Rotating outer shell of a drone's lift motor; it joins the magnets to the rotor. Datum: z = 0 on top of a 28 mm shim ring over the upper bearing, z toward the rotor.

- Magnet ring: 144 mm outside, from z = -48 to -16.
- Shaft: 20.01 mm, with a 30 mm head whose underside is at z = 18. Head and shim clamp the bell between them.
- Rotor hub: rests at z = 18 round the shaft's head. Four M6 screws on a 42 mm circle reach 14 mm below it.
- Inside: a fixed 50 mm tower ends at z = -2, and windings reach z = -11.
- Outside: a deck at z = -69, and a controller case whose face is 82 mm from the axis.
- Loads: 34 N m and 525 N thrust at peak, 2,800 rpm.
- The windings need cooling air. Rain.
- 400 a year.

Magnets that run out of true would close the motor's small air gap, so their seat and the shaft's bore are turned in one chucking. 6061 bar is light, and the magnets bring their own steel ring.

The bell is 148 mm across, which leaves a 1.95 mm wall round the magnets and 8 mm to the controller case. A 1 mm shoulder at z = -16 sets their depth. The rim goes on to z = -60, past the magnets.

A 56 mm boss, 18 mm thick, fills the space between shim and shaft head. Its 19.96 mm bore is a press fit on the shaft. Four M6 threads take the rotor's screws, so torque goes from magnets to rotor without loading the press fit.

Six vents in the 4 mm top let air through, with 9 mm spokes between them. At 34 N m each spoke takes about 118 N, which bends it to 31 MPa. The vents' corners are rounded by 5.5 mm.

The part in CadQuery (millimetres):

```python
"""Motor bell. Here z = 0 lies 110 below the top of the shim ring, so heights are 110 more than in the brief."""

import math
import cadquery as cq


def sin(degrees):
    return math.sin(math.radians(degrees))


def cos(degrees):
    return math.cos(math.radians(degrees))


def ring_of(radius, count, first=0):
    return [(radius * cos(first + k * 360 / count), radius * sin(first + k * 360 / count)) for k in range(count)]


BOND = 0.1
LEAD = 0.4  # lead-in chamfer
TIGHT = 0.02  # of a ring or pin in its seat
TOWER_TOP = 108
SHIM_T = 2
STATOR_Z = 63
STATOR_H = 30
FLUX_D = 144
FLUX_H = 32
BELL_D, BELL_RIM, BELL_TOP, BELL_EDGE, BELL_BOSS, BELL_BOSS_Z, BELL_VENTS = 148, 50, 114, 5, 56, 128, (34, 62, 6, 9)  # vents: from, to, count, spoke
BELL_CEILING = TOWER_TOP + SHIM_T
SHAFT_D = 20.01
HUB_SCREWS = ring_of(21, 4, 45)


def lathe(*profile):
    """The solid that a profile of (radius, z) sweeps about z."""
    return cq.Workplane("XZ").polyline(profile).close().revolve(360, (0, 0, 0), (0, 1, 0))


FLUX_TOP = STATOR_Z + (STATOR_H + FLUX_H) / 2
BELL_SEAT, BELL_HOLE = (FLUX_D + BOND) / 2, (SHAFT_D - 2.5 * TIGHT) / 2
BELL_OUTSIDE = ((BELL_D / 2, BELL_RIM), (BELL_D / 2, BELL_TOP - BELL_EDGE), (BELL_D / 2 - BELL_EDGE, BELL_TOP), (BELL_BOSS / 2 + 3, BELL_TOP), (BELL_BOSS / 2, BELL_TOP + 3),
                (BELL_BOSS / 2, BELL_BOSS_Z - LEAD), (BELL_BOSS / 2 - LEAD, BELL_BOSS_Z))
BELL_INSIDE = ((BELL_HOLE, BELL_BOSS_Z), (BELL_HOLE, BELL_CEILING), (BELL_SEAT - 5, BELL_CEILING), (BELL_SEAT - 1, BELL_CEILING - 4), (BELL_SEAT - 1, FLUX_TOP), (BELL_SEAT, FLUX_TOP),
               (BELL_SEAT, BELL_RIM + LEAD), (BELL_SEAT + LEAD, BELL_RIM))


def bell_vents():
    inner, outer, count, spoke = BELL_VENTS
    height = BELL_TOP - BELL_CEILING
    plane = cq.Workplane("XY", origin=(0, 0, BELL_CEILING))
    spokes = plane.polarArray((inner + outer) / 2, 0, 360, count).rect(outer - inner + 4, spoke).extrude(height)
    return plane.circle(outer).circle(inner).extrude(height).cut(spokes).edges("|Z").fillet(5.5)


bell = (
    lathe(*BELL_OUTSIDE, *BELL_INSIDE)
    .cut(bell_vents())
    .copyWorkplane(cq.Workplane("XY", origin=(0, 0, BELL_BOSS_Z)))
    .pushPoints(HUB_SCREWS)
    .hole(6)
)

result = bell
```
